In a three-axis camera gimbal, this arm hangs the roll drive, with everything it carries, from the pan drive. Measure y aft from the vertical pan axis and z up from the roll axis. The pan drive's flat faces aft at y = 22.5, with M3 threads at x = ±5.5, z = 104.5, and its plug comes out at z = 84. The roll drive's flat faces up at z = 22.5, with M3 threads at x = ±5.5, y = 64; it must shift 5 mm either way for balance. The camera sweeps back to y = 37. Rubber mounts hang down to z = 108 from radius 42 outwards, and a 22 mm high arm at y = 39.5 to 49.5 rolls ±40 degrees about the roll axis. A bundle of leads in a 13 mm sleeve must cross the arm. The load is 1.4 kg, three times that on landing. 50 a year.

Any flex here shows in the picture, so the arm is one piece of 6061, milled from the side as a stepped profile 22 mm wide. There are no joints to slip.

From a 5 mm foot on the pan drive, a beam runs aft with its top at z = 98.5, under the rubber mounts. It turns down into a stem at y = 42.5 to 53, 5.5 mm behind the camera's sweep with the drive at mid-slot. The camera shifts with the drive, so at the slots' aft end 0.5 mm is left. Over the rolling arm the underside stays at z = 25.5. That arm's edge reaches 23.6 within this width, so it passes with the drive at mid-slot. At the slots' aft end its rear edge stands at y = 54.5, so the ramp down to the lower foot runs from y = 54 to 57, which leaves 1 mm at full roll. A ramp 1.5 mm further forward would come down to z = 23.5 at that edge, and foul it by 0.1 mm.

The 9 mm lower foot has two slots, 3.4 mm wide with 10 mm of travel, which give the ±5 mm of balance.

The leads cross by a 13.1 mm hole in the stem at z = 81, close to the plug. This is the stem's weakest section: 41 N at 48 mm on the 8.9 mm of width left gives about 12 MPa. The lower foot's root bears as much: above the ramp it is 7 mm thick, and 41 N at 54 mm on its full 22 mm of width gives about 12 MPa too.

CAD program (CadQuery, mm):

```python
"""Pan arm. The roll drive slides fore and aft under its foot, which balances the pan axis.
Here z counts from 109 below the roll axis."""

import cadquery as cq

CLEAR = {2: 2.4, 3: 3.4, 4: 4.5, 6: 6.6}
PAN_Z = 228
TILT_Y = -18.5
TILT_Z = 109
TRIM = 5
ROLL_Y = TILT_Y + 68
NECK_END = 10
PAD_R, PAD_SCREW_Z, PAD_SCREW_Y, PAD_LEAD_Z, PAD_END = 22.5, 14.5, 5.5, 35, 28
ARM_LINER = (11, 13)
ARM_W = 22
FOOT_T = 5
ROLL_FOOT_T = 9
PAN_FOOT_Z, ROLL_FOOT_Z, PAN_BEAM_Y, PAN_BEAM_Z = PAN_Z - NECK_END, TILT_Z + PAD_R, (ROLL_Y - 7, ROLL_Y + 3.5), (200, 207.5)
PAN_LEAD_Z = PAN_Z - PAD_LEAD_Z - 3
PAN_ARM = [(PAD_R, PAN_FOOT_Z, 0), (PAD_R, PAN_BEAM_Z[0], 0), (PAN_BEAM_Y[0], PAN_BEAM_Z[0], 3.2), (PAN_BEAM_Y[0], ROLL_FOOT_Z + 3, 2), (ROLL_Y + 4.5, ROLL_FOOT_Z + 3, 3.2), (ROLL_Y + 7.5, ROLL_FOOT_Z, 0),
           (ROLL_Y + PAD_END, ROLL_FOOT_Z, 0), (ROLL_Y + PAD_END, ROLL_FOOT_Z + ROLL_FOOT_T, 2), (PAN_BEAM_Y[1], ROLL_FOOT_Z + ROLL_FOOT_T, 3.1), (PAN_BEAM_Y[1], PAN_BEAM_Z[1], 8),
           (PAD_R + FOOT_T, PAN_BEAM_Z[1], 3.1), (PAD_R + FOOT_T, PAN_FOOT_Z, 1.5)]


def rounded_outline(corners):
    """A closed outline from (x, y, corner radius)."""
    points = [c[:2] for c in corners]
    outline = cq.Sketch().polygon(points + points[:1])
    for x, y, r in corners:
        if r:
            outline = outline.reset().vertices(cq.selectors.NearestToPointSelector((x, y, 0))).fillet(r)
    return outline.reset()


side = rounded_outline(PAN_ARM)
arm = cq.Workplane("YZ").placeSketch(side).extrude(ARM_W / 2, both=True)

pad_screws = (
    cq.Workplane("XZ", origin=(0, PAD_R + FOOT_T, PAN_Z - PAD_SCREW_Z))
    .pushPoints([(-PAD_SCREW_Y, 0), (PAD_SCREW_Y, 0)])
    .circle(CLEAR[3] / 2)
    .extrude(FOOT_T)
)
lead = (
    cq.Workplane("XZ", origin=(0, PAN_BEAM_Y[1], PAN_LEAD_Z))
    .circle((ARM_LINER[1] + 0.1) / 2)
    .extrude(PAN_BEAM_Y[1] - PAN_BEAM_Y[0])
)
slots = (
    cq.Workplane("XY", origin=(0, ROLL_Y + PAD_SCREW_Z, ROLL_FOOT_Z))
    .pushPoints([(-PAD_SCREW_Y, 0), (PAD_SCREW_Y, 0)])
    .slot2D(2 * TRIM + CLEAR[3], CLEAR[3], 90)
    .extrude(ROLL_FOOT_T)
)

result = arm.cut(pad_screws).cut(lead).cut(slots)
```
